This front shell of a breaker operator guides a slide, takes a padlock and backs the door lock; 4,000 a year. From the toggle's centreline, lower edge and face (x right, z up, y back), it hooks into a 2 mm post at y 30 through 4.3 x 15.5 slots at x -66, from z 3.5 and 122.5, meets a bracket at y 36 (M5 at x -3, z 150; 16 mm holes at x -18 and 20, z 161.5) and carries a 2 mm back plate (M4 at x -50, z 20 and 105), which also lies behind the crest at the M5 screw, with a 4 mm spacer between it and the bracket. The slide's two 12.5 x 2 tabs run at x ±16.5, y 21, and its shoulders stop at z 134 against 220 N; a 44 x 24 handle stem, at x -7, z 52.5 when off, rises 28 unless a 9.5 shackle bars it; the door pulls a hook, y 12 to 14, pivoted in a pressed-in 9 mm bush at x 35.5, z 88, forward at x 49.5 with 263 N.

Forced handles and a pulled door both end in this shell, so it is 2 mm S355, laser-cut and folded. The 9 mm hole for the hook's bush ends only 0.5 mm from the right wall's bend, and if it were laser-cut to size, folding would pull it out of round for the press fit. So it is cut at 8 mm, then drilled and reamed to 9 after folding, which takes off 0.5 mm all round; the model below shows the finished hole.

The right wall is only 11.5 mm deep and ends 0.5 mm in front of the hook. A pulled door presses the hook onto that edge with 263 x 14/9 = 409 N, which the wall takes edgewise.

The padlock ears are folded forward out of the handle's window, so they need no welding.  Their 10 mm holes at z 78 put the shackle about 9 mm above the stem at OFF, and the handle cannot reach ON.

The top is folded back into a shelf. Two slots, 13 x 2.4 mm, guide the slide's tabs, and its underside at z 134 stops the shoulders. Above it a crest takes the screw, with a lip on either side that reaches back to the bracket. The screw clamps the crest on the back plate and the spacer, which fill the 6 mm to the bracket; the lips only steady it, as each spans one of the bracket's 16 mm holes and bears on about 2 mm beside it. Two hooks at the left hold behind the post, so one screw is enough.

The model, in build123d:

```python
"""Operator cover."""

from math import acos, sin, tan
from build123d import *

T = 2
BEND = 2 * T
M3 = 3
M4 = 4
M5 = 5
M6 = 6
CLEAR = {M3: 3.4, M4: 4.5, M5: 5.5, M6: 6.6}
POST_FACE_Y = 6
BRACKET_Y = 12
OPERATOR_Y = -24
COVER_X, COVER_H, COVER_RIM, COVER_RELIEF = (-42.5, 44.5), 136, 11.5, 2.5  # the rim backs the door hook against a pull on the door
COVER_NOTCH = (6, 91, 95.5)  # in the rim: from y, from z, to z
COVER_D, CREST_GAP = POST_FACE_Y - OPERATOR_Y, BRACKET_Y - POST_FACE_Y
COVER_WALL_TOP, WING_X, WING_TABS, WING_TAB = 131, -68, (5, 124), 7
WING_HOOK, WING_PLAY = (9, 5), 0.3  # reach and drop of the hooks behind the post's face
CREST_X, CREST_TOP, CREST_LIPS, CREST_SCREW = (-38, 43), 157, (11.5, 26.5), (-3, 150)
CREST_LIP_TOP, CREST_DIP = 158, (5, 155)  # the dip between the lips: half width and floor
CREST_SPACER = (CLEAR[M6], 10)
HANDLE_X = -7
WINDOW_W, WINDOW_Z = 50, (34.5, 94)
EAR_REACH, EAR_Z, EAR_R, PADLOCK_D = 26, 78, 8.5, 10
SLIDE_Y = 20
SLIDE_TABS = (-16.5, 16.5)
SLIDE_TAB = 12.5
BASE_SCREWS = [(-50, 20), (-50, 105)]
HOOK_AT = (35.5, 88)
BUSH_D = 9  # finished size: laser-cut at 8, then drilled and reamed after folding
CUT = Mode.SUBTRACT
THROUGH = 400


def plan(z=0):
    """Sketch in x and y; extrudes toward +z."""
    return Plane.XY.offset(z)


def side(x=0):
    """Sketch in y and z; extrudes toward +x."""
    return Plane.YZ.offset(x)


def front(y=0):
    """Sketch in x and z; extrudes toward -y."""
    return Plane.XZ.offset(-y)


def outline(corners, mode=Mode.ADD):
    """A polygon; a third number rounds that corner."""
    if sum(a[0] * b[1] - a[1] * b[0] for a, b in zip(corners, corners[1:] + corners[:1])) < 0:
        corners = corners[::-1]
    points, ends, edges = [Vector(c[0], c[1]) for c in corners], [], []
    for k, (corner, p) in enumerate(zip(corners, points)):
        radius = corner[2] if len(corner) > 2 else 0
        if not radius:
            ends.append((p, p))
            continue
        a, b = (points[k - 1] - p).normalized(), (points[(k + 1) % len(points)] - p).normalized()
        half = acos(a.dot(b)) / 2
        ends.append((p + a * radius / tan(half), p + b * radius / tan(half)))
        edges.append(Edge.make_three_point_arc(ends[-1][0], p + (a + b).normalized() * (radius / sin(half) - radius), ends[-1][1]))
    edges += [Edge.make_line(ends[k - 1][1], e[0]) for k, e in enumerate(ends) if (ends[k - 1][1] - e[0]).length > 1e-6]
    face = Face(Wire.combine(edges)[0])
    add(face if face.normal_at().Z > 0 else -face, mode=mode)


def rect(u0, u1, v0, v1, radius=0, mode=Mode.ADD):
    outline([(u0, v0, radius), (u1, v0, radius), (u1, v1, radius), (u0, v1, radius)], mode)


def band(width, v0, v1, radius=0, mode=Mode.ADD, at=(0,)):
    """Rectangles of one width, centred on each u in at."""
    for u in at:
        rect(u - width / 2, u + width / 2, v0, v1, radius, mode)


def discs(d, centres=((0, 0),), mode=Mode.ADD):
    with Locations(*centres):
        Circle(d / 2, mode=mode)


def slots(size, centres=((0, 0),), angle=0, mode=Mode.ADD):
    with Locations(*centres):
        SlotOverall(*size, rotation=angle, mode=mode)


def folded(path, t, radius=None, lift=0):
    """The section of a bent sheet; the metal lies left of the path. With a lift, it is that of a second sheet nested so far left of it."""
    radius = radius or t
    points = [Vector(*p) for p in path]
    ways = [(b - a).normalized() for a, b in zip(points, points[1:])]
    near, far = [], []
    for p, a, b in zip(points, ways[:1] + ways, ways + ways[-1:]):
        turn = a.cross(b).Z
        for face, depth in ((near, lift), (far, lift + t)):
            q = p + Vector(-a.Y - b.Y, a.X + b.X) * depth / (1 + a.dot(b))
            face.append((q.X, q.Y, 0 if abs(turn) < 1e-9 else radius + t - depth if turn > 0 else radius + depth))
    outline(near + far[::-1])


def pierce(reach=THROUGH):
    """Cuts the last sketch through, to both sides."""
    extrude(amount=reach, both=True, mode=CUT)


(x0, x1), (z0, z1), (reach, drop), (dip, floor) = COVER_X, WINDOW_Z, WING_HOOK, CREST_DIP
back, brow, barb = COVER_D - T, COVER_H - BEND, COVER_D + T + WING_PLAY
with BuildPart() as cover:
    # Face, side walls and the wing with its two tabs
    with BuildSketch():
        folded([(WING_X, barb + 1), (WING_X, back), (x0, back), (x0, 0), (x1, 0), (x1, COVER_RIM)], T)
    extrude(amount=COVER_WALL_TOP)
    with BuildSketch(front()):
        for low, high in ((-BEND, WING_TABS[0]), (WING_TABS[0] + WING_TAB, WING_TABS[1])):
            rect(WING_X - BEND, WING_X + BEND, low, high, T if low > 0 else 0)
    pierce()
    with BuildSketch(side(x1)):
        rect(COVER_NOTCH[0], 2 * COVER_RIM, *COVER_NOTCH[1:], 1)
    pierce(T)
    # The tabs hook down behind the post's face
    with BuildSketch(side(WING_X)):
        for z in WING_TABS:
            outline([(barb, z + WING_TAB), (barb, z - drop, 1.5), (barb + reach, z - drop, 3), (barb + reach, z + WING_TAB, 3)])
    extrude(amount=T)
    with BuildSketch(front()):
        rect(x0 + BEND, x1 - BEND, 0, brow)
    extrude(amount=-T)
    # Round-ended reliefs where the step's bend meets those of the walls
    with BuildSketch(front()):
        slots((2 * BEND + COVER_RELIEF, COVER_RELIEF), [(x, brow - COVER_RELIEF / 2) for x in COVER_X])
    pierce(COVER_RIM)
    # Step and crest, with two lips that bear on the upper bracket
    with BuildSketch(side(x0)):
        folded([(back, COVER_H + 5), (back, COVER_H), (0, COVER_H), (0, brow)], T)
    extrude(amount=x1 - x0)
    with BuildSketch(plan(COVER_H - T)):
        for x, inner in zip(COVER_X, CREST_X):
            outline([(x, BEND), (inner, back - BEND), (inner, COVER_D), (x, COVER_D)])
    extrude(amount=10, mode=CUT)
    with BuildSketch(front(back)):
        outline([(CREST_X[0], COVER_H + T), (CREST_X[1], COVER_H + T), (CREST_X[1], CREST_TOP, 8), (CREST_X[0], CREST_TOP, 8)])
        slots((2 * BEND + T, T), [(way * x, CREST_LIP_TOP) for way in (-1, 1) for x in (CREST_LIPS[0] - T / 2, CREST_LIPS[1] + T / 2)], 90, CUT)
        for way in (-1, 1):
            rect(way * CREST_LIPS[0], way * CREST_LIPS[1], CREST_LIP_TOP - BEND, CREST_LIP_TOP, mode=CUT)
        outline([(-dip - BEND, floor + BEND), (-dip, floor, BEND), (dip, floor, BEND), (dip + BEND, floor + BEND)], CUT)
    extrude(amount=-T)
    for x in (CREST_LIPS[0], -CREST_LIPS[1]):
        with BuildSketch(side(x)):
            folded([(COVER_D + CREST_GAP, CREST_LIP_TOP), (back, CREST_LIP_TOP), (back, CREST_SCREW[1])], T)
        extrude(amount=CREST_LIPS[1] - CREST_LIPS[0])
    with BuildSketch(plan(COVER_H)):
        band(SLIDE_TAB + 0.5, SLIDE_Y - 0.2, SLIDE_Y + T + 0.2, at=SLIDE_TABS)
    pierce(T)
    with BuildSketch(front()):
        band(WINDOW_W + 2 * BEND + 0.6, z0, z1, T / 2, at=[HANDLE_X])
        discs(BUSH_D, [HOOK_AT])
        discs(CREST_SPACER[0], [CREST_SCREW])  # wide, as the breaker's peg places the operator
        discs(CLEAR[M4], BASE_SCREWS)
    pierce()
    # Padlock ears, bent forward out of the window
    for way in (-1, 1):
        x = HANDLE_X + way * WINDOW_W / 2
        with BuildSketch(plan(z0 + T)):
            folded([(x + way * (BEND + 1), T), (x, T), (x, -T)][::way], T)
        extrude(amount=z1 - z0 - 2 * T)
        with BuildSketch(side(x)):
            outline([(-T, z0 + T), (-T, z1 - T), (-EAR_REACH, EAR_Z + 6.5, EAR_R), (-EAR_REACH, EAR_Z - 4, EAR_R)])
            discs(PADLOCK_D, [(EAR_R - EAR_REACH, EAR_Z)], CUT)
        extrude(amount=way * T)
        with BuildSketch(side(x)):
            slots((2 * PADLOCK_D, PADLOCK_D), [(0, EAR_Z)])
        extrude(amount=way * BEND, mode=CUT)

result = cover.part
```
